This gear raises and lowers a robot's pipetting probe. It sits on a stepper's 5 mm shaft, which has a flat 0.5 mm deep and ends 12 mm from the motor's face; the motor holds 0.2 N m. It drives rack teeth of module 0.5, 20 degrees, cut into a hardened 6 mm rod that crosses between 5 and 11 mm from that face. The motor's axis can be placed to suit the gear, which turns in a 14 mm bore. Seating a tip takes 15 N, and a tight one may need 35 N to pull off. It must run dry above open samples. Yearly need: 60.

Pull and bore set the tooth count between them. With 24 teeth the motor gives 0.2 / 0.006 = 33 N, too little for a tight tip. With 14, the root circle is 5.75 mm and only 0.35 mm of wall is left round the shaft. Eighteen teeth give 44 N and a wall of 1.35 mm, and their 10 mm tip circle has 2 mm of room all round.

The face is 9 mm wide and reaches the shaft's end, so it spans the whole rod. Only about 3.2 mm of the round rod's tooth meets it at the pitch line, which at 44 N puts some 90 MPa on a tooth. Brass stands that and runs dry against hardened steel.

The blank is turned and drilled, its D bore broached, and the teeth hobbed. The bore has 0.05 mm for retaining compound; the flat carries the torque.

The part in build123d (millimetres):

```python
"""Z pinion."""

import math
from build123d import *

SIDES = (-1, 1)
CUT = Mode.SUBTRACT
Z_MOTOR = (42.3, 25, 31, 22, 5, 12, (16, 6))
SHAFT_FLAT = 0.5
MODULE = 0.5
PINION_TEETH = 18
BACKLASH = 0.05
PINION_R = MODULE * PINION_TEETH / 2
PINION_FACE = 9


def window(a0, a1, b0, b1, radius=0, mode=Mode.ADD):
    """A rectangle between limits, in the open sketch."""
    with Locations(((a0 + a1) / 2, (b0 + b1) / 2)):
        if radius:
            RectangleRounded(abs(a1 - a0), abs(b1 - b0), radius, mode=mode)
        else:
            Rectangle(abs(a1 - a0), abs(b1 - b0), mode=mode)


def pinion_bore():
    """The motor's D shaft, with 0.05 for the retaining compound."""
    r = (Z_MOTOR[4] + 0.05) / 2
    with BuildSketch() as bore:
        Circle(r)
        window(-r, r, r - SHAFT_FLAT, r, mode=CUT)
    return bore.sketch


base, tip, root = PINION_R * math.cos(math.radians(20)), PINION_R + MODULE, PINION_R - 1.25 * MODULE

def flank(r, side):
    def involute(radius):
        angle = math.acos(min(base / radius, 1))
        return math.tan(angle) - angle
    angle = (math.pi * MODULE / 2 - BACKLASH) / (2 * PINION_R) + involute(PINION_R) - involute(r)
    return r * math.cos(angle), side * r * math.sin(angle)

radii = [base + (tip - base) * k / 4 for k in range(5)]
with BuildSketch() as tooth:
    with BuildLine():
        for side in SIDES:
            Line(flank(root - 0.1, side), flank(base, side))
            Spline(*[flank(r, side) for r in radii])
        for r in (root - 0.1, tip):
            Line(flank(r, -1), flank(r, 1))
    make_face()
with BuildPart() as pinion:
    with BuildSketch():
        Circle(root)
        with PolarLocations(0, PINION_TEETH):
            add(tooth.sketch)
        add(pinion_bore(), mode=CUT)
    extrude(amount=PINION_FACE)

result = pinion.part
```
